- In a walking toy, this link keeps the foot level while the thigh swings 17° each way. To do so it must match the thigh, 27 mm between pivots, and stay parallel to it.
- It turns on two parallel steel pins 3.0 mm across: the upper fixed in the body, the lower in the foot. Datum: the upper pin's axis; the lower is 27 below it.
- At the lower pin, the gap between the foot's bosses is 4.4 wide. At mid-length it passes an opening that leaves room for 5.2 along the pins and 4.6 across.
- The upper pin enters blind, when the finished leg is pushed onto the body.
- Load: 90 N, push or pull, if a child holds the foot; perhaps more at the ends of the stroke. 1.3 swings a second, never oiled.
- 400,000 a year, two a toy.

Play decides this part: whatever the eyes have, the toy's body nods by. The bores are therefore 3.1 mm, only 0.1 over the pins. Acetal runs dry on steel, and moulding repeats the 27 mm between the eyes from one tool.

The bar is 3 x 4 mm. As a strut it buckles at π² x 2,600 x 9/27² = 320 N, over three times the load. The eyes are 5.8 mm across. Beside the bore about 10 mm² is left after the chamfers, so 90 N gives 9 MPa. Fillets of 1.5 mm lead from bar to eye.

It is 4 mm thick, 0.2 clear of each boss. Each bore has a 0.6 mm chamfer at both ends, because the upper pin has to find its eye unseen.

The link is the same from both sides and both ends, so it can't be fitted wrongly, and one mould serves both legs.

The part in build123d (millimetres):

```python
"""Levelling link."""

from build123d import *

THIGH_L = 27
LINK_T = 4
LINK_W = 3
LINK_EYE_D = 5.8
LINK_LEAD = 0.6
LINK_PIN_D = 3
LINK_PLAY = 0.1

eyes = (0, 0), (0, -THIGH_L)
with BuildPart() as link:
    with BuildSketch(Plane.XY.offset(-LINK_T / 2)):
        with Locations(*eyes):
            Circle(LINK_EYE_D / 2)
        with Locations((0, -THIGH_L / 2)):
            Rectangle(LINK_W, THIGH_L)
        fillet(vertices().filter_by(lambda v: abs(abs(v.X) - LINK_W / 2) < 0.01), 1.5)
    extrude(amount=LINK_T)
    with Locations(*eyes):
        Hole((LINK_PIN_D + LINK_PLAY) / 2)
    chamfer([edge for face in link.faces().filter_by(Axis.Z) for eye in face.inner_wires() for edge in eye.edges()], LINK_LEAD)

result = link.part
```
